- Gives grip to the five free wheels of a pool robot, on smooth liner or tile.
- Rim: 33 mm across beside a central ridge, 32.8 mm at its edges, and 11 mm wide. The ridge is 0.8 mm high, 2.4 mm wide on top and 4.4 mm at its root.
- Three wheel centres stand 19 mm above the floor. The other two stand at 20 mm, so that they hang clear.
- Narrowest wheel well: 14.2 mm wide at the axle and 13.7 mm at its roof, which is 21 mm above the axle.
- Loads: 45 N on one wheel when set down full of water. In use, the robot's jet pushes sideways with about 0.7 N in all.
- Must stay on without adhesive.
- Chlorinated water, 5 to 35 °C.
- Yearly need: 150,000.

Grip and a stretch fit both call for a soft material. TPE gives them and runs in an ordinary injection mould with short cycles, which suits 150,000 a year better than cured rubber.

The outside is 38 mm when relaxed, twice the axle's height. On the rim it grows to about 38.6 mm, so the robot stands 0.3 mm higher. The two raised wheels still hang 1 mm clear, and the tyre stays over 1.6 mm below the well's roof. But the robot's brush, whose bristles only just reach the floor with the axles at 19 mm, is lifted off it. The relaxed outside must therefore come down to 37.4 mm, which grows to 38 mm on the rim. The relaxed bore is 32.3 mm beside the groove, so the 33 mm rim stretches it by 0.7 mm, about 2%. The groove copies the rim's ridge and stops the tyre from walking off sideways. Its sloping flanks let the soft part strip off the steel core without a slide.

There are 2 mm of material over the ridge and nearly 2.8 mm beside it. The tread is slightly crowned, with 1 mm rounded shoulders, and is as wide as the rim. The mould parts at the crown, so both halves release freely. The core must lift the tyre out of its half before the tyre is stripped off, to give it room to stretch over the core's ridge. Grip on wet liner is to be tested.

The model, in build123d:

```python
"""Tyre. Soft, so that the wheels hold against the jet's side push; it is stretched over the rim's ridge."""

import math
from build123d import *

WHEEL_D = 38
WHEEL_W = 11
RIM_D = 33
TYRE_KEY = 0.8
TYRE_STRETCH = 0.7


def outline(points, radius=0, z=0, inset=0):
    """A closed outline at height z through the points, set in by inset, with rounded corners."""
    radii = list(radius) if isinstance(radius, (list, tuple)) else [radius] * len(points)
    spots = [Vector(*p, z) for p in points]
    if sum(a.cross(b).Z for a, b in zip(spots, spots[1:] + spots[:1])) < 0:
        spots, radii = spots[::-1], radii[::-1]
    turns = []
    for before, spot, after, r in zip(spots[-1:] + spots, spots, spots[1:] + spots[:1], radii):
        a, b = (before - spot).normalized(), (after - spot).normalized()
        half, convex, middle = math.radians(a.get_angle(b)) / 2, math.copysign(1, b.cross(a).Z), (a + b).normalized()
        spot, r = spot + middle * (convex * inset / math.sin(half)), r and max(r - convex * inset, 0.3)
        turns.append((spot + a * (r / math.tan(half)), spot + middle * (r / math.sin(half) - r), spot + b * (r / math.tan(half)), r))
    edges = []
    for (start, middle, end, r), following in zip(turns, turns[1:] + turns[:1]):
        edges += [Edge.make_three_point_arc(start, middle, end)] if r else []
        edges.append(Edge.make_line(end, following[0]))
    return Wire(edges)


def turned(points, radius=0):
    """The outline (r, z) revolved about z."""
    return Solid.revolve(Plane.XZ * Face(outline(points, radius)), 360, Axis.Z)


def rim_section(r):
    """Half of the rim's face, from its edge to the ridge that keys the tyre."""
    return [(r - 0.1, WHEEL_W / 2), (r, 2.2), (r + TYRE_KEY, 1.2), (r + TYRE_KEY + 0.03, 0)]


r, w = WHEEL_D / 2, WHEEL_W / 2
half = [*rim_section((RIM_D - TYRE_STRETCH) / 2)[::-1], (r - 0.6, w), (r - 0.1, w / 2), (r, 0)]
radii = [0, 0, 0, 0, 1, 0, 0]
with BuildPart() as tyre:
    add(turned(half + [(x, -z) for x, z in half[-2:0:-1]], radii + radii[-2:0:-1]))

result = tyre.part
```
